This is the outer wall of a kitchen pedal bin, white and easy to wipe. Heights are from its lower edge, x from the middle.

- It stands round two plastic spigots, 446.6 x 236.6 mm with 31.3 mm corners, one at each end, and inside bands of 454.6 x 244.6 mm. Its height is 396.5 mm.
- The lower spigot has ten barbs, 12 mm wide, undersides at 5.2 mm: x ±45 and ±105 behind, x ±105 in front, 45 mm either side of the middle at the ends.
- The upper spigot has openings 23 mm wide at x ±105 and ±165, front and rear, with sills 16.1 mm below the top edge.
- Ribs in the bands, 22 mm either side of the middle of each barb and opening, stand 0.3 mm off the wall's outside. They keep the sheet on its catches, which overlap by only about 1 mm.
- Two 2.5 mm bars at x ±79 move through the front between 18 and 58.7 mm. They are there before the wall is lowered on.
- Behind, a rod 30 mm wide overall passes at 345 to 375 mm, and two 2.5 mm walls at x ±71.5 reach 27.5 mm below the top.
- It carries 300 N and weighs at most 2.5 kg. 60,000 a year.

I take 0.5 mm DC01 sheet, powder coated white. It comes to about 2.1 kg; 0.8 mm would be 3.3 kg and too heavy.

The blank is punched and lanced flat, rolled at four corners and closed at the rear with a 12 mm spot-welded lap. One edge is joggled by 0.55 mm, so the inside runs on level across the seam.

Ten windows, 16 x 6 mm, take the barbs. At the top, eight tongues 20 mm wide are lanced from the sheet itself and lean in 15°. They ride over the spigot and catch on its sills, so no separate fasteners are needed.

The two front slots are 5 mm wide and 59.5 mm high, and run out through the lower edge, because the wall must drop over the mounted bars. The rear gets a notch 36 mm wide and 65 mm deep for the rod, and two slits 29 mm deep for the plastic walls.

CAD program (CadQuery, mm):

```python
"""Shell."""

from math import cos, radians, sin, tan
import cadquery as cq

WIDTH = 460
DEPTH = 250
CORNER = 38
WALL = 2.5
PLAY = 0.2  # in loose fits
SHELL_INSET, SLOT_W, SLOT_H, SLOT_R = 5, 5, 59.5, 0.5
SHEET = 0.5
SHELL_Z = 7
LAP, JOGGLE, JOGGLE_ANGLE, JOGGLE_X = 12, 0.55, 5, 8  # spot-welded rear seam
NOTCH_W, NOTCH_H, NOTCH_R, SLIT_H = 36, 65, 4, 29  # let the lift rod and the walls of the hinge housing through
WINDOW_W, WINDOW_H, WINDOW_EDGE = 16, 6, 5  # for the barbs of the base
BARB_X = 105
BARB_Y = 45
HINGE_BARB_X = 45
LANCE_W, LANCE_L, LANCE_EDGE, LANCE_RISE, LANCE_X = 20, 9, 7, 15, (105, 165)  # catch in the rim's spigot, behind its band
RIM_Z = 406
HOUSING_W = 146
KNUCKLE_T = 3
BAR_X = 79
SHELL_H = RIM_Z - WALL - SHELL_Z
HOUSING_WALL_X = (HOUSING_W - KNUCKLE_T) / 2
BARBS = [cq.Location((0, 0, 0), (0, 0, 1), turn) * cq.Location((side * along, size / 2 - SHELL_INSET, 0))
         for side in (-1, 1) for turn, along, size in
         ((0, HINGE_BARB_X, DEPTH), (0, BARB_X, DEPTH), (90, BARB_Y, WIDTH), (180, BARB_X, DEPTH), (270, BARB_Y, WIDTH))]
LANCES = [cq.Location((0, 0, 0), (0, 0, 1), turn) * cq.Location((side * x, DEPTH / 2 - SHELL_INSET, 0))
          for turn in (0, 180) for side in (-1, 1) for x in LANCE_X]

x, y, r = (size - SHELL_INSET - SHEET / 2 for size in (WIDTH / 2, DEPTH / 2, CORNER))
shell = (
    cq.Workplane("XY")
    .rect(2 * x + SHEET, 2 * y + SHEET)
    .extrude(SHELL_H)
    .edges("|Z")
    .fillet(r + SHEET / 2)
    .faces("|Z")
    .shell(-SHEET)
)

# rear seam: open the wall, then add the joggled lap
seam_x = -2 * JOGGLE_X
gap = (
    cq.Workplane("XY")
    .box(-LAP / 2 - seam_x, 4 * SHEET, SHELL_H, centered=(False, True, False))
    .translate((seam_x, y, 0))
)
angle = radians(JOGGLE_ANGLE)
bend = 1.5 * SHEET  # radius at mid-sheet
small, large = bend - SHEET / 2, bend + SHEET / 2
x1, y1 = -JOGGLE_X - JOGGLE / tan(angle) - bend * tan(angle / 2), y + bend  # bend centres
x2, y2 = -JOGGLE_X + bend * tan(angle / 2), y + JOGGLE - bend
lap = (
    cq.Workplane("XY")
    .moveTo(seam_x, y - SHEET / 2)
    .lineTo(x1, y1 - large)
    .tangentArcPoint((x1 + large * sin(angle), y1 - large * cos(angle)), relative=False)
    .lineTo(x2 - small * sin(angle), y2 + small * cos(angle))
    .tangentArcPoint((x2, y2 + small), relative=False)
    .lineTo(LAP / 2, y2 + small)
    .lineTo(LAP / 2, y2 + large)
    .lineTo(x2, y2 + large)
    .tangentArcPoint((x2 - large * sin(angle), y2 + large * cos(angle)), relative=False)
    .lineTo(x1 + small * sin(angle), y1 - small * cos(angle))
    .tangentArcPoint((x1, y1 - small), relative=False)
    .lineTo(seam_x, y + SHEET / 2)
    .close()
    .extrude(SHELL_H)
)
shell = shell.cut(gap).union(lap)

# slots for the bars; they run on to the lower edge so that the shell drops over the lever
slots = (
    cq.Workplane("XZ")
    .pushPoints([(-BAR_X, 0), (BAR_X, 0)])
    .rect(SLOT_W, 2 * SLOT_H)
    .extrude(DEPTH)
    .edges("|Y")
    .fillet(SLOT_R)
)
shell = shell.cut(slots)

# notch for the lift rod and slits for the housing's walls
notch = (
    cq.Workplane("XZ", origin=(0, 0, SHELL_H))
    .rect(NOTCH_W, 2 * NOTCH_H)
    .extrude(-DEPTH)
    .edges("|Y")
    .fillet(NOTCH_R)
)
slits = (
    cq.Workplane("XZ", origin=(0, 0, SHELL_H))
    .pushPoints([(-HOUSING_WALL_X, 0), (HOUSING_WALL_X, 0)])
    .rect(SLOT_W, 2 * SLIT_H)
    .extrude(-DEPTH)
    .edges("|Y")
    .fillet(SLOT_R)
)
shell = shell.cut(notch).cut(slits)

# windows
window = (
    cq.Workplane("XY")
    .box(WINDOW_W, 2 * WALL, WINDOW_H)
    .edges("|Y")
    .fillet(SLOT_R)
    .translate((0, 0, WINDOW_EDGE + WINDOW_H / 2))
)
for place in BARBS:
    shell = shell.cut(cq.Workplane(obj=window.val().moved(place)))

# lances
opening = cq.Workplane("XY").box(LANCE_W, WALL, LANCE_L).translate((0, 0, -LANCE_L / 2))
lance = (
    cq.Workplane("XY")
    .box(LANCE_W - PLAY / 2, SHEET, LANCE_L + PLAY)
    .translate((0, 0, (PLAY - LANCE_L) / 2))
    .rotate((0, 0, 0), (1, 0, 0), -LANCE_RISE)
)
roots = [place * cq.Location((0, -SHEET / 2, SHELL_H - LANCE_EDGE)) for place in LANCES]
for root in roots:
    shell = shell.cut(cq.Workplane(obj=opening.val().moved(root)))
    shell = shell.union(cq.Workplane(obj=lance.val().moved(root)))

result = shell
```
